Design the roller that squeezes dirty water out of a robot's turning mop sponge.

- Sponge: 74 mm across, 386 mm long, on a 25.4 mm core; 110 rpm. It drives the roller by friction.
- The roller's axis lies parallel to the sponge's, 34.9 mm from it. About 40 % of the sponge's wall should be squeezed, evenly along its length.
- Bearings: one at each end, 5 mm bore and 5 mm wide, inner ring 8.5 mm outside. Their inner faces are 392 mm apart, flush with the end plates. Behind the right bearing the plate leaves 2 mm free for the journal's end; behind the left one it is open.
- The right end plate is pulled off along the axis to change the sponge; the roller must then stay in the left one.
- Load: taken as 100 N spread along the roller, to be confirmed.
- Constantly in dirty water.
- 300 a year.

The sponge's wall is (74 − 25.4)/2 = 24.3 mm. With the axes 34.9 mm apart, a 15.875 mm bar bites 10 mm deep, which is 41 %.

An even squeeze needs a stiff bar. Solid stainless of this size sags 0.13 mm under 100 N over 392 mm, against the 10 mm bite; a 10 mm bar would sag about 0.8 mm. I use 303, bright bar with only its ends turned, then passivated.

The full-size body is 389 mm long, so it covers the sponge and stops 1.5 mm short of each plate. On the left, a 7.5 mm step bridges that gap and touches only the bearing's inner ring. The right step ends 0.5 mm short of its bearing. With the two steps 392 mm apart, just like the bearings, the roller would have no end play and one turned slightly long would push the bearings apart.

The two journals differ on purpose. The left is pressed into its bearing, so that the roller stays there. A plain 5.00 mm would be no sure press: the bearing's bore may be anything from 4.992 to 5.000 mm, and a journal turned slightly small would let the roller come away with the right plate. So the left journal is toleranced 5.004 to 5.009 mm (m5), which is 0.004 to 0.017 mm tight; the program draws the middle of that. The right is 4.97 mm and slips out as the plate comes off. Both end in a taper that leads them into the bearings. Half the load, 2.5 mm from the left journal's root, gives only 10 MPa; on the right, where the shorter step puts it 3 mm from the root, it gives 12 MPa.

The part in OpenSCAD (millimetres):

```openscad
// Wringer.

$fn = 96;

B625_BORE = 5;
B625_WIDTH = 5;
STUB_GAP = 3;
SPONGE_L = 386;
MOP_PLATE_Y = SPONGE_L / 2 + STUB_GAP;
WRINGER_D = 15.875;
WRINGER_SLIP = 0.03;
WRINGER_PRESS = 0.0065;  // middle of m5, 0.004 to 0.009
WRINGER_PLAY = 0.5;  // between the right step and its bearing

// Revolves (r, z) points about z.
module turned(profile) {
    rotate_extrude() polygon(profile);
}

// The left journal is pressed into its bearing, the right one slips out of it.
function wringer_end(side) =
    let (
        r = (B625_BORE + (side > 0 ? WRINGER_PRESS : -WRINGER_SLIP)) / 2,
        y = MOP_PLATE_Y,
        step = y - (side < 0 ? WRINGER_PLAY : 0),
        profile = [
            [WRINGER_D / 2, y - 2],
            [WRINGER_D / 2 - 0.5, y - 1.5],
            [3.75, y - 1.5],
            [3.75, step],
            [r, step],
            [r, y + B625_WIDTH],
            [r - 0.9, y + B625_WIDTH + 1.4]
        ]
    )
    [for (p = profile) [p[0], side * p[1]]];

function reversed(points) = [for (i = [len(points) - 1 : -1 : 0]) points[i]];

profile = concat(reversed(wringer_end(-1)), wringer_end(1));

turned(concat(
    [[0, profile[0][1]]],
    profile,
    [[0, profile[len(profile) - 1][1]]]
));
```
